Please design the rotor shaft of a 120 W, four-pole motor. Datum: the gear case's face at the motor's joint, plus towards the gearbox; the motor's flange face lies at -0.45, behind the gasket.

- Pinion: pressed into the front end, which lies at +5.5. Its shank is 10.02 mm for the first 10 mm, then has a 7.98 mm knurled tip to 17 mm.
- Front seal, for a 16 mm shaft: -13.5 to -6.5. In front of it an oil flinger with a 15.93 mm bore is pressed on, from -5.2 to -0.7.
- Front bearing 6203 (17 x 40 x 12): -32 to -20, held both ways.
- Rotor stack, 20 mm bore: -117 to -62, fitted from the rear.
- Rear bearing 6202 (15 x 35 x 11): -152 to -141. A seal for 15 mm lies behind it, to -161.
- Fan, 12 mm bore: -179 to -165, with a 4 x 4 x 10 key and a circlip.
- Encoder, 10 mm bore, 20 mm deep, behind -191.5.

The pinion's teeth, at +20, push with 276 N sideways and 176 N endways, either way. Torque is 0.83 Nm, speed up to 1500 rpm. We build 20,000 a year.

Stress hardly matters here: 276 N at 46 mm from the front bearing, with the small thrust couple, gives about 28 MPa in 17 mm. Run-out does matter, so journals, seal track and rotor seat are ground in one holding. C45 bar of 22 mm is enough.

A 21.6 mm collar between -62 and -32 does two jobs: the rotor is shrunk on against its rear face, and the front bearing sits against its front face, with a circlip groove on the other side. From there the diameters only fall towards both ends, so most parts pass freely over the next seat. In particular the front seal's track is 16 mm, so the 17 mm bearing clears it without scratching it. That track is induction hardened.

The front end is bored 10 mm for the pinion's ground shank, a 0.02 mm press that centres it, then 7.9 mm for the knurl, which bites by 0.08 mm and helps to hold the torque.

The model, in OpenSCAD:

```openscad
// Motor shaft.

$fn = 96;
eps = 0.01;

K6 = 0.01;
STATOR_X = -89.5;
STACK = 55;
ROTOR_BORE = 20;
FRONT_BEARING_X = -32;
REAR_BEARING_X = -152;
SEAL_X = -13.5;
NOSE_X = 5.5;
FAN_X = -165;
FAN_HUB = 14;

// A section of [radius, z] points, revolved about z.
module turned(points) {
    rotate_extrude() polygon(points);
}

// A drilled hole, down from z = 0.
module drilled(d, depth) {
    turned([[0, eps], [d / 2, eps], [d / 2, -depth], [0, -depth - 0.6 * d / 2]]);
}

// DIN 6885 keyway on the +x side of a shaft.
module keyway(d, z, width, length, depth) {
    translate([d / 2 - depth, 0, z])
        rotate([0, 90, 0])
            hull()
                for (side = [-1, 1])
                    translate([side * (length - width) / 2, 0, 0])
                        cylinder(d = width, h = depth + 1);
}

MOTOR_SHAFT = [
    [4.5, -212], [5, -211.5], [5, -191.5], [5.5, -191.5], [6, -191],
    [6, FAN_X], [7, FAN_X], [7.5 + K6 / 2, FAN_X + 1.5],
    [7.5 + K6 / 2, REAR_BEARING_X + 11], [9.6, REAR_BEARING_X + 11],
    [ROTOR_BORE / 2 + 0.02, REAR_BEARING_X + 13],
    [ROTOR_BORE / 2 + 0.02, STATOR_X + STACK / 2],
    [10.8, STATOR_X + STACK / 2], [10.8, FRONT_BEARING_X],  // the rotor is shrunk on up to a collar
    [8.5 + K6 / 2, FRONT_BEARING_X], [8.5 + K6 / 2, SEAL_X - 3.5],
    [8, SEAL_X - 2], [8, NOSE_X - 2], [7.2, NOSE_X]  // the bearing clears the seal's track
];

// DIN 471: shaft, groove diameter, width
CIRCLIP_12 = [12, 11.5, 1.1];
CIRCLIP_17 = [17, 16.2, 1.1];

// A circlip's groove, from z upward, on a shaft.
module groove(circlip, z) {
    floor_r = circlip[1] / 2;
    mouth = circlip[0] / 2 + 1;
    width = circlip[2];
    turned([[floor_r, z], [mouth, z], [mouth, z + width], [floor_r, z + width]]);
}

module shaft(outline) {
    turned([[0, outline[0][1]], each outline, [0, outline[len(outline) - 1][1]]]);
}

difference() {
    shaft(MOTOR_SHAFT);  // the rear stub takes a 10 mm hollow-shaft encoder

    groove(CIRCLIP_17, FRONT_BEARING_X + 12);
    groove(CIRCLIP_12, FAN_X - FAN_HUB - 1.1);
    keyway(d = 12, z = FAN_X - FAN_HUB / 2, width = 4, length = 10, depth = 2.5);

    // seats of the pinion's shank and knurl
    translate([0, 0, NOSE_X]) {
        drilled(9.8, 12);
        drilled(7.9, 18);
        translate([0, 0, -11.4]) cylinder(d = 10, h = 11.4 + eps);
    }
}
```
